A 200 W servo motor turns a robot's forearm through a pair of spur gears. You design the small gear on the motor's shaft.

Distances are from the motor's mounting face, along the shaft.
- Shaft: Ø14, 30 mm long, with a 5 mm key.
- Mating gear: 52 teeth, module 1, 20° pressure angle, hardened. Its axis is 42 mm away and its teeth lie from 17 to 28 mm.
- The motor is fitted with this gear already on it, through a Ø37 hole in the housing.
- The motor's pilot stands 3 mm high; don't touch it.
- Torque is 2 N m at peak, reversing all day, and speed up to 4500 rpm.
- It runs in a sealed room half full of soft gear grease.
- It must not creep along the shaft, and must come off for a motor change.

Yearly need: 300.

The centre distance fixes the count: 2 × 42 − 52 = 32 teeth. The tips are then at Ø34 and pass the Ø37 hole with 1.5 mm all round.

Tooth load is small, 2 N m / 16 mm = 125 N. Wear at 4500 rpm against a hard mate decides the material, so it is 42CrMo4 with induction-hardened teeth. The blank is turned, broached and tapped, then hobbed. The bore is ground after hardening, which distorts it.

The teeth are 14 mm wide and overlap the mating gear by 1 mm at one end and 2 mm at the other, so small errors along the shaft don't matter. They are thinned by 0.06 mm for backlash.

A Ø26 hub on the motor's side brings the length to 23 mm. The gear starts 7 mm from the motor's face and ends flush with the shaft. The hub's 6 mm wall holds one M4 set screw, a quarter turn from the key, which stops creep and lets the gear come off.

CAD program (CadQuery, mm):

```python
"""Pinion. z = 0 is the hub's end, 7 mm from the motor's mounting face; z runs away from the motor."""

import math
import cadquery as cq

LEAD = 0.5    # lead-in chamfer


def polar(r, angle):
    return r * math.cos(math.radians(angle)), r * math.sin(math.radians(angle))


MOTOR_SHAFT, MOTOR_KEY = 14, 5
MODULE = 1
PINION_TEETH = 32
BACKLASH = 0.06
PINION_X, PINION_HUB, PINION_FACE = (62, 85), 26, 14


def gear(teeth, z, width):
    """Involute teeth, 20 degrees, with one tooth on +x."""
    pitch = MODULE * teeth / 2
    base, tip, root = pitch * math.cos(math.radians(20)), pitch + MODULE, pitch - 1.25 * MODULE
    involute = lambda r: math.degrees(math.sqrt(max(r * r / base ** 2 - 1, 0)) - math.acos(min(base / r, 1)))
    half = lambda r: math.degrees((math.pi * MODULE / 2 - BACKLASH) / 2 / pitch) + involute(pitch) - involute(r)
    profile = cq.Workplane("XY", origin=(0, 0, z)).moveTo(*polar(root, -half(root)))
    for k in range(teeth):
        a = 360 * k / teeth
        if k:
            profile = profile.lineTo(*polar(root, a - half(root)))
        profile = (
            profile
            .threePointArc(polar(pitch, a - half(pitch)), polar(tip, a - half(tip)))
            .lineTo(*polar(tip, a + half(tip)))
            .threePointArc(polar(pitch, a + half(pitch)), polar(root, a + half(root)))
        )
    return profile.close().extrude(width)


def key_top(shaft, key, play=0.0):
    return shaft / 2 + 0.4 * key + 10 * play


def keyway(shaft, key, length, play=0.0):
    """A motor shaft's key, or its way in a hub; it lies toward +x."""
    return cq.Workplane("XY").box(key_top(shaft, key, play), key + 2 * play, length, centered=(False, True, False))


PINION_L = PINION_X[1] - PINION_X[0]

r = MOTOR_SHAFT / 2 + 0.01
set_screw = (
    cq.Workplane("XZ", origin=(0, PINION_HUB / 2, 4.5))
    .circle(4 / 2)
    .extrude((PINION_HUB - MOTOR_SHAFT) / 2 + 1)
)

result = (
    cq.Workplane("XY")
    .circle(PINION_HUB / 2)
    .extrude(PINION_L)
    .union(gear(PINION_TEETH, PINION_L - PINION_FACE, PINION_FACE))
    .cut(cq.Workplane("XY").circle(r).extrude(PINION_L))
    .faces("<Z")
    .edges(cq.selectors.RadiusNthSelector(0))
    .chamfer(LEAD)
    .cut(keyway(MOTOR_SHAFT, MOTOR_KEY, PINION_L, play=0.02))
    .cut(set_screw)
)
```
